On the side away from its servo, a lobby robot's nodding head hangs on a pivot that turns with it. The head's sheet ear has a 4.5 mm hole, and its inner face is the datum. A ball bearing with an 8 mm bore sits in a fixed bracket, from 20 to 25 mm inward of that face; its inner ring is 10.6 mm across. An M4 screw with a locking patch comes through the ear and reaches 8 mm past the datum. The pivot goes in from the inner side, before the servo, whose body then begins 28 mm from the datum. It carries half the head's weight and a hand's push, 38 N together, across its axis. Indoors, unlubricated, through small slow movements; 500 a year.

The pivot has to bridge 20 mm between ear and bearing and stay put. I turn it from 303 stainless bar, which needs no plating on the fit.

The shank is 25 mm long, so it reaches from the ear right through the bearing. At 8.005 mm it is a light press in the bore, with a small lead-in at the ear end, which enters first. A head 10.5 mm across and 2 mm thick bears on the inner ring and stays just inside its edge. It ends at 27 mm, 1 mm short of the servo.

The ear end is flat and tapped M4, 10 mm deep for the 8 mm of screw. The load bends it there with 38 × 22.5 = 855 N mm. The hollow section has 47 mm³, so the stress is 18 MPa.

On a plain round shank the screw couldn't be tightened properly: its patch drags the pivot round, the bearing lets it spin, and the servo hides its head. So I mill two flats for a spanner on the shank, 7 mm across, from 12 to 18 mm off the ear. The load bends it there with at most 38 × 10.5 = 399 N mm, and the stress stays below that at the ear.

CAD program (build123d, mm):

```python
"""Pitch pin."""

from build123d import *

UP = (Align.CENTER, Align.CENTER, Align.MIN)
YOKE_GAP = 48
YOKE_T = 3
PITCH_BEARING = (8, 16, 5)
SEAT_PRESS = 0.01
HORN_H = 6
EAR_X = (-48, YOKE_GAP / 2 + HORN_H)


def revolved(*points):
    """Turns the outline of (diameter, z) points about z, in the part at hand."""
    with BuildSketch(Plane.XZ) as half:
        Polygon(*((d / 2, z) for d, z in points), align=None)
    revolve(half.sketch, Axis.Z)


PITCH_BEARING_AT = -EAR_X[0] - YOKE_GAP / 2 - YOKE_T - 1  # along the pin; its flange is 1 thick
PITCH_PIN_L, PITCH_PIN_HEAD, PITCH_PIN_THREAD = PITCH_BEARING_AT + PITCH_BEARING[2], (10.5, 2), 10
PITCH_PIN_FLATS = (7, 12, 18)  # for a spanner that holds the pin against its screw: width across, start and end along the pin
PITCH_PIN = [(PITCH_BEARING[0] - 0.6, 0), (PITCH_BEARING[0] + SEAT_PRESS / 2, 0.3), (PITCH_BEARING[0] + SEAT_PRESS / 2, PITCH_PIN_L), (PITCH_PIN_HEAD[0], PITCH_PIN_L), (PITCH_PIN_HEAD[0], PITCH_PIN_L + PITCH_PIN_HEAD[1])]

with BuildPart() as pin:
    revolved((0, PITCH_PIN_THREAD), (4, PITCH_PIN_THREAD), (4, 0), *PITCH_PIN, (0, PITCH_PIN[-1][1]))
    Cylinder(3.3 / 2, PITCH_PIN_THREAD + 3, align=UP, mode=Mode.SUBTRACT)
    across, low, high = PITCH_PIN_FLATS
    with Locations(*((side * (across / 2 + 1), 0, low) for side in (1, -1))):
        Box(2, PITCH_BEARING[0] + 2, high - low, align=UP, mode=Mode.SUBTRACT)

result = pin.part
```
